- Locks a turning disc on a micromanipulator, by fingers alone.
- Datum: the disc's axis. Its spigot is 25.96 across and sits in an aluminium block.
- An M5 thread runs through the block at right angles to that axis and passes it at 13, so it only grazes the spigot. The thread is usable from 7 to 16 along the screw, measured from the disc's axis; the block ends at 16.
- Below the block, a plate lies 10.5 from the screw's axis and reaches out to 18.
- On the side away from the plate, the tube of the capillary holder, 4 across, turns with the disc. In the working position it crosses the screw's head, its middle 13.5 from the screw's axis.
- The disc must hold 0.25 N m.
- Laboratory use, saline and alcohol, many turns a day.
- Quantity: 500 a year, two to a station.

The screw's axis passes beside the spigot, so a flat end would catch it only with its rim, and score it. A 60 degree point wedges its flank against the side instead, and raises the push by half: with friction of 0.2, N = F / (sin 30° + 0.2 cos 30°) = 1.5 F. Rubbing at the point and at the far wall, 0.25 N m needs only F = 250 / (2 x 0.2 x 1.5 x 13) = 32 N, easy for two fingers.

I turn it from 303 stainless, which withstands alcohol and wiping. Saline that dries on it pits this sulphurised grade, so splashes must be wiped off with water. The M5 thread runs out into an undercut, 3.9 across and 2 long, that reaches 1 mm into the block. The shoulder is still 1 mm off the block when the point bites, which leaves travel for wear.

The head is 19 across, and its end face is sunk by 0.4. A neck, 10 across and 7 long, carries it 6 mm out past the plate's edge, so the plate is not in the fingers' way. On the other side the holder's tube crosses the head with 13.5 - 2 - 9.5 = 2 mm to spare, so two fingers take the head by its sides.

CAD program (FreeCAD, mm):

```python
"""Thumbscrew. z counts from the disc's axis. The flank of its 60 degree point bears on the spigot while its shoulder is still 1 mm off the block."""

import FreeCAD as App
import Part
from FreeCAD import Vector
from math import radians, sin, tan

DOWN = Vector(0, 0, -1)
HEAD_W = 32
SPIGOT_D = 26
THUMB_X = 13
THUMB_D = 19
THUMB_NECK = 10
THUMB_RELIEF = 3.9, 2  # the thread runs out into this undercut, which reaches into the block
KNOB_RIM = 1.2
KNOB_RECESS = 0.4


def spun(profile):
    """A solid of revolution about z through (r, z)."""
    points = [Vector(r, 0, z) for r, z in profile]
    face = Part.Face(Part.makePolygon(points + points[:1]))
    return face.revolve(Vector(0, 0, 0), Vector(0, 0, 1), 360)


apex = (SPIGOT_D / 2 - 0.02) / sin(radians(30)) - THUMB_X / tan(radians(30))
neck, r, slope, (core, relief) = HEAD_W / 2 + 1, THUMB_D / 2, 1 / tan(radians(30)), THUMB_RELIEF
screw = spun([(0, apex + slope), (1, apex + slope), (2.5, apex + 2.5 * slope), (2.5, neck - relief), (core / 2, neck - relief), (core / 2, neck), (THUMB_NECK / 2, neck),
              (THUMB_NECK / 2, neck + 7), (r - 0.5, neck + 7), (r, neck + 7.5), (r, neck + 11.5), (r - 0.5, neck + 12), (0, neck + 12)])
screw = screw.cut(Part.makeCylinder(r - KNOB_RIM, KNOB_RECESS, Vector(0, 0, neck + 12), DOWN))

result = screw
Part.show(result)
```
